- Hangs a filament feeder under a printer's top plate.
- Datum: feed-bolt axis on the rear face of the feeder's own 6 mm plate; x outward, y forward, z up.
- Feeder plate: front face at y = 6, reaching x -63 to 54 and up to z = 47 or more. Screws (2.9 x 13) come from behind at x ±22, z 43.
- Top plate: underside at z = 47, 6 thick, rear edge at y = 7. Screws (3.5 x 13) come down at x -42 and 31, y 14.
- Gears turn in front of the feeder plate, up to y = 21: a wheel of 34.5 radius on the datum, and a pinion of 9.5 radius at x -39, z 16. Fingers should be kept from the pinion's outer side.
- The printer's rear wall is at y = 31.
- Load: 6.5 N of weight 20 mm behind the datum, and 10 N of spool drag downward at y -15.
- 300 a year.

Only 12.5 mm is free between the wheel and the top plate, so the hanger is a low bar with a leg at each end. The bar is 8 mm high, which leaves 4.5 mm over the wheel, and 16 mm deep, so it ends 9 mm short of the rear wall.

Weight and spool drag tip the feeder backward about the bar's front edge. The screws, 8 mm behind that edge, hold (6.5 x 42 + 10 x 37) / 8 = 80 N, or 40 N each. Both have 7 mm of thread in the bar.

The inner leg is 4 mm thick and runs down to z = -12, past the pinion, as its guard. The outer leg is 8 mm thick and stops at z = 15. Together they back the feeder's plate on three sides. I print the hanger in ABS on its side, so the whole outline is drawn in each layer and nothing overhangs.

The part in CadQuery (millimetres):

```python
"""Right hanger."""

import cadquery as cq

HEIGHT = 455
PANEL = 6
UNDER_TOP = HEIGHT - PANEL
MOUNT_T = 6
FEEDER = (160, -227, 402)
HANGER_SCREW_X = (-22, 22)
HANGER_TOP_X = (-42, 31)
HANGER_Y = 14
FEED_UNDER = UNDER_TOP - FEEDER[2]
PILOT = {2.2: 1.7, 2.9: 2.3, 3.5: 2.8}  # for thread-forming screws

hanger = (
    cq.Workplane("XZ", origin=(0, 22, 0))
    .polyline([(-64, -12), (-60, -12), (-60, FEED_UNDER - 12), (-56, FEED_UNDER - 8), (30, FEED_UNDER - 8), (36, FEED_UNDER - 14), (36, 15), (44, 15), (44, FEED_UNDER), (-61, FEED_UNDER), (-64, FEED_UNDER - 3)])
    .close()
    .extrude(22 - MOUNT_T)
)
screw_bores = (
    cq.Workplane("XZ", origin=(0, MOUNT_T, 0))
    .pushPoints([(x, FEED_UNDER - 4) for x in HANGER_SCREW_X])
    .circle(PILOT[2.9] / 2)
    .extrude(-10)
)
top_bores = (
    cq.Workplane("XY", origin=(0, 0, FEED_UNDER))
    .pushPoints([(x, HANGER_Y) for x in HANGER_TOP_X])
    .circle(PILOT[3.5] / 2)
    .extrude(-8)
)

result = hanger.cut(screw_bores).cut(top_bores)
```
